Two drives lie across a robot's shin, one above the other, and move the foot through rods. A cover is needed for each side of the shin, 80 a year. Datum: the knee's axis; x forward, y outward, z down the shin as negative.

- Drive axes along y, at x = 2, z = -108 and z = -209.
- Upper drive: its crank and rod end sweep 47.5 mm radius, and reach y = 58.8.
- Lower drive: its rear end reaches y = 44.
- A 9 mm rod hangs from the crank, 37 mm behind the axis at rest and 26 mm at full travel, at y = 53. It runs down past the lower drive to the ankle, 347 mm lower, and on the way leans in to y = 44 and 2 mm back.
- The shin's other side is the same, turned half round about a line along x at z = -158.5; there the crank is on the lower drive.
- Shin shell: round openings of 102.6 mm about both axes, joined by a way 28.6 mm wide, from x = -12.3 to 16.3.
- Frame: face at y = 3, M3 thread at x = 10, z = -161.
- A 5 mm lead runs inside the shell, near x = 30, z = -168, y = 20 to 36.
- On the shin's other side, the 5 mm lead from the knee comes in from behind to the upper drive, near x = -33, z = -62, 33 mm out from the shin's middle.

One shape can serve all four places if it works either way up, and that guides the rest. It is two drums of 102 mm run together, sintered in PA12, smoothed and painted.

The drums pass the shell's openings with 0.3 mm all round. Inside, 98.4 mm clears the crank's sweep by 1.7 mm. The outer face is at y = 61 and 1.6 mm thick, so it passes the crank's screw by 0.6 mm. The side walls are 1.8 mm.

The rod leaves downward on one side of the shin. With the cover turned over, it leaves through what was the top. So the slots behind run through the full height. The leaning rod sets their edge at y = 42: with the upper crank fully up, it passes the cover's lower wall at x = -25, y = 48.6, and clears the corner at x = -24, y = 42 by 2 mm. An edge at y = 44 would leave only 0.2 mm, and sintering scatters by 0.3 mm, so the rod could rub there. A notch in front lets the lead by.

The only thread lies deep between the drives. A hollow post, 8.5 mm across, reaches down to the frame there, and one M3 screw holds the cover from the bottom of it. A driver goes down the 6.2 mm bore.

The model, in build123d:

```python
"""Calf cover. Over the ends of both ankle drives, on either side; the rods leave by the slots behind, and a lead by the notch inside the shin's shell."""

from collections import namedtuple
from build123d import *

X, Y, Z = Vector(1, 0, 0), Vector(0, 1, 0), Vector(0, 0, 1)
Drive = namedtuple("Drive", "name gear ratio d length race race_w spline circle bolt flange ring out_circle out_bolt out_angles out_plate dowel "
                            "stator stator_w bore rotor_in rotor_w spigot can rim rim_in rim_h lead side_socket tube_socket bullet brake holds torque rated peak speed grams")
SIX = (45, 90, 135, 225, 270, 315)
MEDIUM = Drive("Medium", 25, 160, 90, 33, 60, 16, 64, 82, 4, 5, 8, 42, 5, SIX, 7, 5,
               69, 22, 50, 42, 13, 73, 74, 70, 57, 14, 3.5, 32.5, 18.5, 3.5, 56, 1.3, 0.66, 74, 123, 200, (290, 225, 220, 45, 60, 165, 55))
CALF_X, CALF_Y, CALF_Z = 2, 41, (-108, -209)
GRIP_WALL = 2.5
CALF_D = 102
CALF_FACE = 61


def facing(at, axis, x=None):
    """A place whose z points along axis."""
    return Plane(at, z_dir=axis, x_dir=x or (Y if abs(Vector(axis).X) > 0.9 else X)).location


def spot(axis, level, u, v):
    """The point of a sketch that lies across an axis, at a level along it."""
    return Vector(level, u, v) if axis.X else Vector(u, level, v) if axis.Y else Vector(u, v, level)


def spots(out, level, points):
    """Places on a face that looks toward out."""
    return [facing(spot(out, level, u, v), out) for u, v, *_ in points]


def rod(d, a, b, axis=Z, at=(0, 0, 0)):
    """A round body from a to b along an axis."""
    return Solid.make_cylinder(d / 2, abs(b - a), Plane(Vector(at) + Vector(axis) * min(a, b), z_dir=axis))


def slab(x0, x1, y0, y1, z0, z1):
    return Solid.make_box(abs(x1 - x0), abs(y1 - y0), abs(z1 - z0), Plane((min(x0, x1), min(y0, y1), min(z0, z1))))


def cut(tool, places=(Pos(),)):
    """Takes a tool body, or a list of them, out of the part that is being built, once at each place."""
    add([place * body for place in places for body in (tool if isinstance(tool, list) else [tool])], mode=Mode.SUBTRACT)


def seat_z(d):
    """The face of the housing's flange that a link's ring bears on."""
    return -d.length - d.flange


SHIN_WEB = CALF_Y + seat_z(MEDIUM)
CALF_MIDDLE = sum(CALF_Z) / 2
CALF_SCREWS = [(CALF_X + 8, CALF_MIDDLE - side * 2.5) for side in (1, -1)]
FAR = 600
BOSS_D = 8.5
HEAD_ROOM = 6.2


def screw_way(clear=3.2):
    """From a boss's foot at z = 0 outward: the screw's hole, and the shaft that its head goes down."""
    return [rod(clear, 0, GRIP_WALL), rod(HEAD_ROOM, GRIP_WALL, FAR / 4)]


def calf_drums(r, a, b):
    return rod(2 * r, a, b, Y, (CALF_X, 0, CALF_Z[0])).fuse(rod(2 * r, a, b, Y, (CALF_X, 0, CALF_Z[1])), slab(CALF_X - r + 37, CALF_X + r - 37, a, b, *CALF_Z)).clean().solid()


r, (foot, _) = CALF_D / 2, spots(Y, SHIN_WEB, CALF_SCREWS)
with BuildPart() as cover:
    add(calf_drums(r, 24.3, CALF_FACE))
    fillet(cover.faces().sort_by(Axis.Y)[-1].edges(), 2.5)
    cut(calf_drums(r - 1.8, 20, CALF_FACE - 1.6))
    add(foot * rod(BOSS_D, 0, CALF_FACE - SHIN_WEB - 1))
    cut(screw_way(3.4), [foot])
    cut([slab(-43, -4, 42, CALF_FACE - 2.6, -300, 0), slab(-43, -24, 20, 45, -300, 0), slab(-25, -4, 20, 45, CALF_MIDDLE - 14, CALF_MIDDLE + 14),
         slab(18, 42, 20, 39.5, CALF_MIDDLE - 18, CALF_MIDDLE)])

result = cover.part
```
